- Closes one long side of a tracked carrier's hull and stiffens the frame against racking. 120 a year.
- Datum: x from mid-length, front negative; z from the ground. Sizes in mm.
- Frame, welded 6061: uprights 40 wide every 480, from x -1200 to 1200; a stringer's underside at z 975; below, a beam with its top at z 381.5 and corners of radius 3. The wall's outer face is flush with the beam's side. End walls close the hull at x ±1220.
- A bearing housing passes through at x -925, z 680: spigot 110, six M10 screws on a 145 circle, the first toward +x, flange 170 outside. A plate behind the wall locates it; the wall must not, though welding may shift it by 2.
- An M8 screw passes at x -654, z 627, from inside into a stay, whose end, 20 across, bears on the wall's outer face. Its head and washer bear on a bracket behind the wall, 3 thick with a 10.5 hole.
- Braking the payload pushes 2.1 kN along the top edge.
- Rain and dust outside; low mass matters.

The wall is a shear panel, so a flat sheet will do. I choose 5052-H32, which welds well to 6061, cut by laser in one piece of 2,440 x 594 x 1.5 mm.

The push gives 2,100 / (2,440 x 1.5) = 0.6 MPa of shear. A panel of 440 x 594 mm between uprights buckles at about 5.5 MPa, so thicker sheet would only add mass.

The lower edge reaches 0.4 mm below the beam's top. There it meets the beam's round corner and leaves no gap under the weld.

The housing's holes are deliberately loose: 115.4 mm round the spigot and 16 mm for the M10 screws. That leaves at least 2.7 mm all round, more than the welding shift. The screw holes end 80.5 mm from the centre, so the 85 mm flange radius still covers them. The M8 screw gets a 13 mm hole. One of 10.5 mm, like the bracket's, would leave only 1.25 mm all round, 0.75 mm less than the welding shift, so the screw might not pass. 13 mm leaves 2.5 mm, and even when shifted the hole ends 8.5 mm from the screw's axis, under the stay's 10 mm radius. The screw's head is 13 mm across too, but can't sink in: it bears on the bracket, whose hole is 10.5 mm.

The part in build123d (millimetres):

```python
"""Side wall, drawn flat: x from mid-length, y is the height above the ground (the brief's z), z the sheet's thickness."""

import math
from build123d import *

CLEARANCE = 380  # under the hull
RAIL_LOW = 1005
SKIN = 1.5
FLOOR_T = 1.5
FLOOR_TOP = CLEARANCE + FLOOR_T
BOX_W = 40
BOX_H = 60
BAY = 480
FRAME_XS = [BAY * (k - 2.5) for k in range(6)]
HULL_X = FRAME_XS[-1] + BOX_W / 2
HULL_TOP = RAIL_LOW - BOX_H / 2
BEAM_WALL = 3
SEAM = BEAM_WALL - math.sqrt(BEAM_WALL ** 2 - (BEAM_WALL - SKIN) ** 2)  # floor and side walls reach so far onto the beams' round corners
SPROCKET_X = -925
SPROCKET_Z = 680
HOUSING_CIRCLE = 145
SPIGOT_D = 110
HOUSING_HOLE = 11
WALL_PLAY = 5  # the side wall's holes are so much wider: the drive plate alone locates the housing
PLATE_BOLTS = [(x, 283) for x in (-413, 33, 583)]
PLATE_RIBS = [(478, 125), (340, 90), (240, 80)]
STAY_AT = 420
STAY_HOLE = 13  # wider than the bracket's 10.5, for welding may shift the wall by 2


def polar(r, angle, x=0, y=0):
    return x + r * math.cos(math.radians(angle)), y + r * math.sin(math.radians(angle))


def ring_of(circle, count, first=0):
    return [polar(circle / 2, first + 360 * k / count) for k in range(count)]


def drilled(holes):
    """Round holes (x, y, d) as one sketch."""
    with BuildSketch() as sketch:
        for x, y, d in holes:
            with Locations((x, y)):
                Circle(d / 2)
    return sketch.sketch


STAY_SPOT = polar(STAY_AT, PLATE_RIBS[0][1], *PLATE_BOLTS[0])


def drive_holes(x=0, y=0, play=0):
    return [(x, y, SPIGOT_D + 0.4 + play)] + [(x + u, y + v, HOUSING_HOLE + play) for u, v in ring_of(HOUSING_CIRCLE, 6)]


with BuildPart() as wall:
    with BuildSketch():
        with Locations((0, FLOOR_TOP - SEAM)):
            Rectangle(2 * HULL_X, HULL_TOP - FLOOR_TOP + SEAM, align=(Align.CENTER, Align.MIN))
    extrude(amount=SKIN)
    extrude(drilled([*drive_holes(SPROCKET_X, SPROCKET_Z, WALL_PLAY), (*STAY_SPOT, STAY_HOLE)]), SKIN, mode=Mode.SUBTRACT)

result = wall.part
```
